- One of the four slanting sides of a raised rim round an eight-sided welded steel base, which borders the deck.
- Datum: the outer lower edge. The rim's outer corners lie 646 mm apart along it, and at each the next side turns away by 45°.
- The adjoining sides are hollow, 40 mm wide and 80 mm high. The rim's inside is one space, vented in another side.
- It stands along its whole length on a tube 60 mm wide, outer faces flush. The deck needs a ledge of at least 15 mm on that tube.
- Load: a 100 kg person stepping on it, and its share of the base's bending when a truck lifts 600 kg.
- Welded and painted with the base; indoors.
- 80 a year.

The rim has to continue its neighbours' 40 × 80 mm outline round the corner, so I use hollow section 80 × 40 × 3 in S235, standing on its narrow side. Flat bar on edge would be simpler, but it would leave the neighbours' open ends to be capped. On the 60 mm tube below, the 40 mm width leaves a 20 mm ledge for the deck.

Each end is sawn at 22.5°, half the turn, so both cut faces at a joint have the same outline and can be welded all round. The long outer edge measures 646 mm and the inner one about 613 mm. The mitres stay open inside, so gas escapes through the neighbours and this piece needs no vent. Two saw cuts finish it.

CAD program (CadQuery, mm):

```python
"""Rim corner."""

import math
import cadquery as cq

TRAY_CORNER = 457  # cut of the corners
RIM_W, RIM_H = 40, 80  # hollow section 80 x 40
TUBE_WALL, TUBE_R = 3, 5
MITRE = 22.5
CORNER_L = TRAY_CORNER * math.sqrt(2)  # length of the long edge

section = cq.Workplane("YZ", origin=(0, -RIM_W / 2, RIM_H / 2))
bore = (
    section.rect(RIM_W - 2 * TUBE_WALL, RIM_H - 2 * TUBE_WALL)
    .extrude(CORNER_L)
    .edges("|X")
    .fillet(TUBE_R - TUBE_WALL)
)
tube = section.rect(RIM_W, RIM_H).extrude(CORNER_L).edges("|X").fillet(TUBE_R).cut(bore)

# mitres
setback = RIM_W * math.tan(math.radians(MITRE))
outline = (
    cq.Workplane("XY")
    .polyline([(0, 0), (CORNER_L, 0), (CORNER_L - setback, -RIM_W), (setback, -RIM_W)])
    .close()
    .extrude(RIM_H)
)

result = tube.intersect(outline)
```
